- Covers the visible top of a floor lamp's base, beside a leather-wrapped column. It should look and feel related to that column.
- Lies on a folded steel cover, 343 × 191 mm outside. The top edges are rounded to a 1.8 mm radius, and the panel must stay on the flat between them.
- A round collar, 38 mm across and 6 mm high, stands directly on the steel. Its centre is on the long centreline, 52 mm from the cover's rear outside edge. The collar must remain visible and must not rest on the panel.
- Sees dust, dry cloths and an occasional shoe, indoors.
- 1,200 a year.

Leather answers the column and takes scuffs without looking damaged. At 1 mm thick it leaves 5 mm of the collar showing.

The flat top of the cover measures 343 − 3.6 by 191 − 3.6 mm, so the panel is 339.4 × 187.4 mm. It ends where the steel begins to curve, and no edge hangs free to be peeled up. The corners have a 1 mm radius.

The hole is 38.4 mm across, 0.2 mm clear of the collar all round. That lets the collar sit on metal and keeps the gap narrow. Its centre is 50.2 mm from the panel's rear edge, which puts it 52 mm from the cover's.

The outline is plain, so one steel-rule die cuts the edge and the hole in a stroke, and the hole cannot wander from the edge. The panel is glued down.

The model, in CadQuery:

```python
"""Base panel. The origin is the middle of its underside; the lamp's rear is towards +Y."""

import cadquery as cq

BASE_W = 191
BASE_L = 343
BASE_BACK = 52
COVER_T, COVER_R, LEATHER_T = 1.2, 0.6, 1
COLLAR_D = 38
BASE_Y = BASE_BACK - BASE_L / 2
FOLD = COVER_R + COVER_T
PANEL_W, PANEL_L, PANEL_R, PANEL_HOLE = BASE_W - 2 * FOLD, BASE_L - 2 * FOLD, 1, COLLAR_D + 0.4

result = (
    cq.Workplane("XY")
    .box(PANEL_W, PANEL_L, LEATHER_T, centered=(True, True, False))
    .edges("|Z")
    .fillet(PANEL_R)
    .cut(cq.Workplane("XY").center(0, -BASE_Y).circle(PANEL_HOLE / 2).extrude(LEATHER_T))
)
```
